Dust must stay out of a robot's greased rod pivots, and this part shuts the outer end of each. The eye has a bore of 55 mm (P7), a face about 82 mm across and four M5 threads on Ø68, 12 mm deep. Inside, a Ø40 washer clamps the bearing and comes to 5 mm below that face. The cap carries no bearing load, but comes off whenever the bearings are shimmed. With four pivots a robot, 800 are needed a year.

With no load to bear, the cap only has to sit centrally, seal and come off easily.

It is a solid disc of 80 mm, just inside the eye's face. A Ø54.9 spigot centres it in the bore. The spigot is 3 mm long, which leaves 2 mm to the washer.

The rim is 6 mm thick. An M5 × 16 screw then has 10 mm of thread in the eye. The screws' 8.5 mm heads on the Ø68 circle end just inside the chamfered edge. Liquid gasket under the rim seals it, so no groove is needed.

I turn it from 6061 bar: spigot and rim in one chucking, then parted off and faced. A jig places the four 5.5 mm holes. At 800 a year, quick cutting matters more than the metal's price.

The model, in FreeCAD:

```python
"""Rod cap."""

import math
import FreeCAD as App
import Part
from FreeCAD import Vector


def ring_of(circle, count, start=0.0):
    return [(circle / 2 * math.cos(a), circle / 2 * math.sin(a)) for a in (math.radians(start + 360 * k / count) for k in range(count))]


CLEARANCE = {3: 3.4, 4: 4.5, 5: 5.5, 6: 6.6, 8: 9, 10: 11, 12: 13.5, 16: 17.5, 20: 22}
OUTSIDE = 55  # 32006
CAP = 80
CAP_CIRCLE = 68
CAP_T = 6
CAP_SPIGOT = 3
CAP_SCREW = 5
EDGE = 1


def turned(outline):
    """A solid of revolution about z, from its corners (radius, z)."""
    points = [Vector(r, 0, z) for r, z in outline]
    face = Part.Face(Part.makePolygon(points + points[:1]))
    return face.revolve(Vector(0, 0, 0), Vector(0, 0, 1), 360)


spigot_r = (OUTSIDE - 0.1) / 2
cap_r = CAP / 2
cap = turned([
    (0, -CAP_SPIGOT),
    (spigot_r - EDGE, -CAP_SPIGOT),
    (spigot_r, -CAP_SPIGOT + EDGE / 1),
    (spigot_r, 0),
    (cap_r - EDGE, 0),
    (cap_r, EDGE),
    (cap_r, CAP_T - EDGE),
    (cap_r - EDGE, CAP_T),
    (0, CAP_T),
])

holes = [
    Part.makeCylinder(CLEARANCE[CAP_SCREW] / 2, CAP_T + 6, Vector(x, y, -3))
    for x, y in ring_of(CAP_CIRCLE, 4, 45)
]

result = cap.cut(holes)
Part.show(result)
```
